This plate closes the top of a walking robot's pelvis and carries the drive that turns the upper body. Datum: midway between the hip roll axes; x left, y rear, z up.

1. It rests at z = 76 on two upright walls, y = -48 to -38 and y = 63 to 73, each 108 mm wide. Their M5 threads are at x = ±24 and ±44, y = -43 and 68.
2. The drive hangs below, its axis at y = 12 and its 98 mm housing face at z = 76. Its 80 mm bearing ring stands 2 mm proud and is the pilot. Eight M4 threads lie on 89 mm, the first at 22.5°.
3. A 58 mm turning boss passes up through the plate; a 98 mm flange turns above z = 90.
4. Loads: 137 N m of twist, about 120 N m of tilt, 37 kg of upper body and payload.
5. 50 a year.

The plate has to centre the drive, hold it against twist and tilt, and stay under the flange at z = 90. I mill it from 7075, 124 × 125 × 12 mm, which leaves 2 mm below the flange.

An 80 mm recess, 2 mm deep, takes the bearing ring. The opening then narrows to 70 mm: the lip bears on the outer ring, and the 58 mm boss turns freely inside.

All screws go in from above and must not stand up into the flange. The M4 heads sink 8.4 mm and keep 3.6 mm under them; the M5 heads sink 6 mm and keep 6 mm. At 137 N m each M4 screw holds 137 / 0.0445 / 8 = 385 N by friction, which its preload covers.

The recess and the counterbores are on opposite faces, so the plate is milled from both sides. Black anodising finishes it.

CAD program (build123d, mm):

```python
"""Waist plate."""

import math
from types import SimpleNamespace as Sizes
from build123d import *

def polar(radius, angle):
    return radius * math.cos(math.radians(angle)), radius * math.sin(math.radians(angle))


def circle_of(pcd, count, start=0):
    return [polar(pcd / 2, start + 360 * k / count) for k in range(count)]


def both(spots):
    """A half outline or pattern, followed by its mirror image."""
    return [*spots, *((-p[0], *p[1:]) for p in reversed(spots) if p[0])]


WAIST_Y, WAIST_Z = 12, 78  # output face of the waist drive, from the middle of the hip roll axes
CLEARANCE = {2: 2.4, 2.5: 2.9, 3: 3.4, 4: 4.5, 5: 5.5, 8: 9}
COUNTERBORE = {2: 4.4, 2.5: 5, 3: 6.2, 4: 7.6, 5: 9.2}
LEAD_IN = 0.4
SHIM = 0.3  # picked from 0.2 to 0.4 at assembly, to preload thrust bearings or nip a bearing's ring by 0.02 to 0.05
MOTOR_85 = Sizes(name="85", d=85, stack=13, coil=5.5, gap_d=63, bore=51, rim=2.2, lead=2, way=5.5, torque=1.4, peak=3.9, rpm=2400, grams=(334, 120))
BOARD_T = 1.6
BOARD_ROOM = 6
BEARING_PROUD = 2  # the output bearing is the pilot for this plate
SPLINE_PILOT = 3
REAR_WALL = 8
COVER_TOP = 1.4
RING_T = 8  # of the rings that carry the drives
SCALE = Sizes(d=60, wide=7, seat=54, bore=52, step=1.5, lift=1.5, room=62)
READER = Sizes(long=21, t=1, chip=0.9, gap=0.3, nose=27, corner=3.2, flange=(40, 9, 2), flat=7, way=4, screws=both([(17, 0)]))
WAVE_WASHER = Sizes(d=15.6, bore=12.8, t=0.2, high=0.9, seat=16)
TIE_ANGLE = 45
DOWEL_L = 10
KEY_4 = Sizes(wide=4, high=5, d=13, sunk=3.5)


def rotary(**given):
    s = Sizes(**given, gear=given["name"])
    s.seat = s.bearing[2] + SHIM
    s.hub_top = s.seat + s.flange
    s.track = s.seat + SCALE.lift + SCALE.wide / 2  # middle of the encoder ring and of its reader
    s.reader_flat = s.d / 2 - READER.flat
    s.spline_0 = s.hub_top + s.cup
    s.spline_1 = s.spline_0 + s.spline_w
    s.split = s.spline_1 - SPLINE_PILOT
    s.key_centre = ((s.shaft + s.key.d) / 2 - s.key.sunk, (s.spline_0 + s.spline_1 + s.wave_proud) / 2 - 1)
    s.stack_0 = s.spline_1 + s.screw + 1 + s.motor.coil
    s.stack_1 = s.stack_0 + s.motor.stack
    s.wall = s.stack_1 + s.motor.coil + 1
    s.back = s.wall + REAR_WALL
    s.rear_bearing = s.wall - SHIM - WAVE_WASHER.high
    s.top = s.back + BOARD_T + BOARD_ROOM + COVER_TOP
    s.mounts, s.outputs = circle_of(s.mount_pcd, s.mount_n, s.mount_angle), circle_of(s.out_pcd, 8, 22.5)
    s.dowels = circle_of(s.dowel_pcd, 2)
    s.cup_dowels, s.cup_dowel_0 = circle_of(s.cup_dowel_pcd, 4, 22.5), s.hub_top + s.cup_floor - 0.2 - DOWEL_L  # they carry the peak torque alone, at 165 MPa of shear
    s.spline_screws, s.cup_screws, s.ties = circle_of(s.spline_pcd, 12), circle_of(s.cup_pcd, 8), circle_of(s.tie_pcd, 4, TIE_ANGLE)
    return s


LARGE = rotary(name="Hip drive", d=98, bearing=(50, 80, 13), motor=MOTOR_85, size=25, ratio=80, spline_d=85, spline_w=10, spline_pcd=75, screw=4, cup=21.8, pitch_d=63.5,
               cup_boss=40, cup_floor=5, cup_bore=20, cup_pcd=30, cup_screw=16, wave_hub=25, wave_proud=5.2, shaft=11, key=KEY_4, room=68, shoulder=56, flange=9, mount_pcd=89,
               mount_n=8, mount_angle=22.5, out_pcd=39, out_screw=5, out_depth=9, pilot=20, boss=58, window=70, tie_pcd=91.5, tie=3, tie_length=50, spline_screw=16,
               dowel=4, dowel_pcd=42, cup_dowel_pcd=33, seal=40)
PELVIS_BACK, PELVIS_T = 63, 10  # front face and thickness of the plate that carries the roll drives
PELVIS_FRONT = -48
PELVIS_HALF = 54
PELVIS_TOP = WAIST_Z - BEARING_PROUD
PELVIS_SCREWS = [(x, y) for x in (-44, -24, 24, 44) for y in (PELVIS_FRONT + PELVIS_T / 2, PELVIS_BACK + PELVIS_T / 2)]
X, Y, Z = Vector(1, 0, 0), Vector(0, 1, 0), Vector(0, 0, 1)
STANDING = (Align.CENTER, Align.CENTER, Align.MIN)
CUT = Mode.SUBTRACT


def on(axis, level, spots, centre=(0, 0)):
    """Points of a pattern, on the plane square to an axis."""
    flat = [(u + centre[0], v + centre[1]) for u, v in spots]
    return [Vector({"x": (level, u, v), "y": (u, level, v), "z": (u, v, level)}[axis]) for u, v in flat]


def facing(at, way):
    return Plane(origin=at, z_dir=way).location


def wire_of(corners):
    """Corners, each a point or the three points of an arc, joined by straight lines."""
    edges = []
    for corner, following in zip(corners, corners[1:] + corners[:1]):
        if len(corner) == 3:
            edges.append(Edge.make_three_point_arc(*corner))
        if (following[0] - corner[-1]).length > 1e-6:
            edges.append(Edge.make_line(corner[-1], following[0]))
    return Wire(edges)


def outline(points):
    """A polygon of (u, v) or (u, v, corner radius)."""
    spots, corners = [Vector(p[0], p[1]) for p in points], []
    for k, (point, spot) in enumerate(zip(points, spots)):
        if len(point) == 2 or not point[2]:
            corners.append([spot])
            continue
        back, ahead = (spots[k - 1] - spot).normalized(), (spots[(k + 1) % len(spots)] - spot).normalized()
        half, radius = math.acos(back.dot(ahead)) / 2, point[2]
        run = radius / math.tan(half)
        corners.append([spot + back * run, spot + (back + ahead).normalized() * (radius / math.sin(half) - radius), spot + ahead * run])
    return wire_of(corners)


def oblong(u0, u1, v0, v1, radius=0):
    return outline([(u0, v0, radius), (u1, v0, radius), (u1, v1, radius), (u0, v1, radius)])


def slab(axis, wire, start, end, mode=Mode.ADD):
    """Sketches an outline square to an axis and extrudes it from one level to another."""
    low, high = sorted((start, end))
    plane, way = {"x": (Plane.YZ.offset(low), X), "y": (Plane.XZ.offset(-low), Y), "z": (Plane.XY.offset(low), Z)}[axis]
    with BuildSketch(plane) as sketch:
        add(Face(wire))
    extrude(sketch.sketch, amount=high - low, dir=way, mode=mode)


def bosses(spots, way, d, length, mode=Mode.ADD):
    with Locations(*[facing(spot, way) for spot in spots]):
        Cylinder(d / 2, length, align=STANDING, mode=mode)


def holes(spots, way, d, depth):
    bosses(spots, way, d, depth, CUT)


def seats(spots, way, d, depth, lead_in=LEAD_IN):
    """Fitted bores with a lead-in."""
    holes(spots, way, d, depth)
    with Locations(*[facing(spot, way) for spot in spots]):
        Cone(d / 2 + lead_in, d / 2, lead_in, align=STANDING, mode=CUT)


def counterbored(spots, way, size, grip, sunk):
    """Screw holes from the faces that the heads bear on: clear through the grip, counterbored behind."""
    holes(spots, way, CLEARANCE[size], grip)
    holes(spots, -way, COUNTERBORE[size], sunk)


def drive_ring(s, place, thick=RING_T):
    """Pilot, window and screw holes of the ring that carries a drive."""
    way, face = Plane(place).z_dir, (place * Pos(0, 0, BEARING_PROUD)).position
    seats([face], -way, s.bearing[1], BEARING_PROUD)
    holes([face], -way, s.window, thick)
    heads = [(place * Pos(x, y, BEARING_PROUD - 3.6)).position for x, y in s.mounts]
    holes(heads, way, CLEARANCE[4], 3.6)
    holes(heads, -way, COUNTERBORE[4], thick - 3.6)


def drive_at(origin, along, notch):
    """A drive's place: its body lies along one way, its cable notch looks the other."""
    return Plane(origin=origin, x_dir=notch.cross(along), z_dir=along).location


WAIST_DRIVE = drive_at((0, WAIST_Y, WAIST_Z), -Z, Y - X)

with BuildPart() as part:
    slab("z", oblong(-PELVIS_HALF - 8, PELVIS_HALF + 8, PELVIS_FRONT - 2, PELVIS_BACK + PELVIS_T + 2, 10), PELVIS_TOP, PELVIS_TOP + 12)
    drive_ring(LARGE, WAIST_DRIVE, 12)
    counterbored(on("z", PELVIS_TOP + 6, PELVIS_SCREWS), -Z, 5, 6, 6)

result = part.part
```
